- Braces an upright bracket that carries three motor drives, one gusset at each end.
- Datum: the bracket's front plane and the top of the 6 mm steel base plate it stands on.
- It is welded to the plate, and to the front faces of two steel rails at heights 0 to 40 and 231 to 271. Nothing may stand above 271.
- The drives hang in front of the same plane, 9 kg in all. The nearest one's side is 43 away, so the gusset can run forward past it.
- Worst load: someone hauls on the top rail with 500 N, forward or back.
- Hands and cables brush against it. Indoors, 40 a year.

Hauling on the top rail bends the bracket most at its foot and not at all at the top, so a tapered plate suits it. It is 271 mm high, 165 mm deep at the foot and 44 mm at the top.

Someone who hauls at one end of the rail loads that end's gusset with all of the 500 N. At the foot that is 500 N × 271 mm, or 136 N·m, and 5.0 MPa on a 165 × 6 section. The stress peaks higher up, about 99 mm below the top, where the plate is 88 mm deep: 500 N × 99 mm on an 88 × 6 section is 6.4 MPa. Strength doesn't set the thickness, so I use 6 mm S235, which matches the base plate for welding.

In front of the slope a toe runs on for 24 mm at only 6 mm high. The stiffness then falls off gently, and the weld doesn't end right under the sloping edge.

The outline is a single laser cut with no holes. Its corners are rounded by 2 mm for the hands and cables that pass. Left sharp, the long edges along both faces can cut a hand or chafe a cable, so they are broken by 0.4 mm before the gusset is welded in and painted. The break runs all round, because the back edge is free between the two rails; where the gusset is welded, the weld fills it.

The model, in build123d:

```python
"""Gusset, drawn lying flat: x runs forward from the bracket's front plane, y up from the top of the base plate, z through the thickness."""

from build123d import *

BASE_TUBE = (50, 70, 4, 6)  # wide, high, wall, corner radius
FOOT_T = 6
PLATE_T = 6
FRAME_TOP = FOOT_T + BASE_TUBE[1]
BASE_TOP = FRAME_TOP + PLATE_T
BRACKET_TOP = 353
GUSSET_T = 6
GUSSET_FOOT = 165
GUSSET_TOP = 44
GUSSET_TOE = (24, 6)
EDGE_BREAK = 0.4  # on cut edges that a hand meets


def outline(points, plane=Plane.XY, radius=0):
    """A sketch of one polygon, with its corners rounded."""
    with BuildSketch(plane) as sketch:
        with BuildLine():
            Polyline(*points, close=True)
        make_face()
        if radius:
            fillet(sketch.vertices(), radius)
    return sketch.sketch


high, (toe_l, toe_h) = BRACKET_TOP - BASE_TOP, GUSSET_TOE
knee = GUSSET_FOOT - toe_h * (GUSSET_FOOT - GUSSET_TOP) / high
with BuildPart() as gusset:
    extrude(outline([(0, 0), (GUSSET_FOOT + toe_l, 0), (GUSSET_FOOT + toe_l, toe_h), (knee, toe_h), (GUSSET_TOP, high), (0, high)], radius=2), amount=GUSSET_T)
    chamfer([e for face in gusset.faces().filter_by(Plane.XY) for e in face.outer_wire().edges()], EDGE_BREAK)  # all round; the welds fill their share

result = gusset.part
```
